Between the rear cap of an air cylinder and the valve above it goes a block that holds the valve and leads its air. Take as datum the point level with the cap's flat top below the valve's middle, with x rearward and y to the side. The cap begins at x 5 and has a G1/4 port at x 21, y 0, with an O-ring in a 20 mm recess at its mouth, a 5.1 mm locating hole 6 mm deep at x 26.5, y 13, and a cushion needle at x 12.5, y 17 that a 2 mm hexagon key must reach. The valve's base is 50 by 35 mm; its end cover reaches x 32. It has 4.5 mm outlets at x 8 and x -8, each with an O-ring in an 8.3 mm recess, and takes M4 screws at (-9.8, 12.5) and (9.8, -12.5). The first outlet feeds the cap port, the second a forward-running 8 mm tube, whose fitting has a taper thread R1/4 with sealant and goes into a G1/4 port. Air is at 8 bar, and the valve may stand 30 mm above the cap. Output is 20,000 a year.

Straight holes and one slot can make all the passages, so the block is milled from 6061-T6 bar, 57 by 36 by 22 mm. The height leaves 4.4 mm above and below the G1/4 thread in the front end.

A hollow bolt in the cap port holds the block and carries the air. It sits in a 16 mm bore, on a floor 4 mm thick. A 15 mm cutter passes down that bore and moves 5.2 mm sideways, which opens a slot 5 mm high to the 5 mm hole under the rear outlet. No cross hole needs plugging. The front outlet's hole drops into the fitting's bore.

One bolt would let the block swivel, so a 5 mm dowel fits the cap's locating hole, 14 mm from the bolt. At 8 Nm of tightening torque it holds up to 8,000 / 14 = 570 N.

A 14 mm flute in the side leaves room for the key above the needle.

The part in FreeCAD (millimetres):

```python
"""Adapter block."""

import math
import FreeCAD as App
import Part
from FreeCAD import Vector

PX = Vector(1, 0, 0)
PZ = Vector(0, 0, 1)
NZ = Vector(0, 0, -1)

M4_D, M4_CORE = 4, 3.3
G14_D, G14_CORE = 13.16, 11.8
LEAD_IN, FLARE = 0.8, 2 * math.tan(math.radians(30))  # cone at a mouth that a seal or bush enters: its depth, and its widening a mm
STROKE = 100
LENGTH = 105 + STROKE
PORT_X = 16
PORT_Y = -6.5
PORT_THREAD = 12.5
VALVE_L = 50
BLOCK_W = 36
BLOCK_H = 22
VALVE_X = 168
END = VALVE_L / 2
COVER_L = 7
VALVE_SCREWS = [(-9.8, 12.5), (9.8, -12.5)]
PITCH = 8
BLOCK_END, BOLT_X = END + COVER_L, LENGTH - PORT_X - VALVE_X
FLUTE, FLUTES = 14, [(15, -BLOCK_W / 2 - 3), (13.5, BLOCK_W / 2 + 2)]
BOLT_BORE, BOLT_SEAT, LINK, LINK_Z, LINK_H, LINK_REACH = 16, 4, 15, 7, 5, 5.2
DOWEL, DOWEL_L, DOWEL_X, DOWEL_Y = 5, 12, 10.5, 6.5  # keeps the block from swivelling on its bolt


def drill(shape, mouths, way, d, depth, thread=None, tapped=0, point=140):
    """Like holes: their mouths, their way, and size and depth at full diameter."""
    tip = d / 2 * math.tan(math.radians(90 - point / 2))
    for at in mouths:
        hole = Part.makeCylinder(d / 2, depth, at, way)
        hole = hole.fuse(Part.makeCone(d / 2, 0, tip, at + way * depth, way))
        shape = shape.cut(hole)
        if thread:
            shape = shape.cut(Part.makeCylinder(thread / 2, tapped, at, way))
    return shape


def slot(x0, x1, width, z, height):
    """A slot along x, with round ends about x0 and x1."""
    r = width / 2
    a, b = Vector(x0, -r, z), Vector(x1, -r, z)
    c, d = Vector(x1, r, z), Vector(x0, r, z)
    wire = Part.Wire([
        Part.LineSegment(a, b).toShape(),
        Part.Arc(b, Vector(x1 + r, 0, z), c).toShape(),
        Part.LineSegment(c, d).toShape(),
        Part.Arc(d, Vector(x0 - r, 0, z), a).toShape()])
    return Part.Face(wire).extrude(Vector(0, 0, height))


block = Part.makeBox(END + BLOCK_END, BLOCK_W, BLOCK_H, Vector(-END, -BLOCK_W / 2, 0))
for x, y in FLUTES:
    block = block.cut(Part.makeCylinder(FLUTE / 2, BLOCK_H, Vector(x, y, 0)))

block = block.cut(Part.makeCylinder(BOLT_BORE / 2, BLOCK_H - BOLT_SEAT, Vector(BOLT_X, 0, BOLT_SEAT)))
block = block.cut(Part.makeCone((BOLT_BORE + FLARE * LEAD_IN) / 2, BOLT_BORE / 2, LEAD_IN,
                                Vector(BOLT_X, 0, BLOCK_H), NZ))
block = block.cut(slot(BOLT_X - LINK_REACH, BOLT_X, LINK, LINK_Z, LINK_H))

# tube port G1/4
block = drill(block, [Vector(-END, 0, BLOCK_H / 2)], PX, G14_CORE, 18, G14_D, PORT_THREAD)
# dowel
block = drill(block, [Vector(LENGTH - DOWEL_X - VALVE_X, DOWEL_Y - PORT_Y, 0)], PZ,
              DOWEL + 0.1, DOWEL_L / 2 + 0.3)
# bolt hole
block = drill(block, [Vector(BOLT_X, 0, BLOCK_H)], NZ, 13.5, BLOCK_H + 0.5)
# feeds
block = drill(block, [Vector(x, 0, BLOCK_H) for x in (-PITCH, PITCH)], NZ, 5, 13)
# valve screws
block = drill(block, [Vector(x, y, BLOCK_H) for x, y in VALVE_SCREWS], NZ, M4_CORE, 11.5, M4_D, 9)

result = block.removeSplitter()
Part.show(result)
```
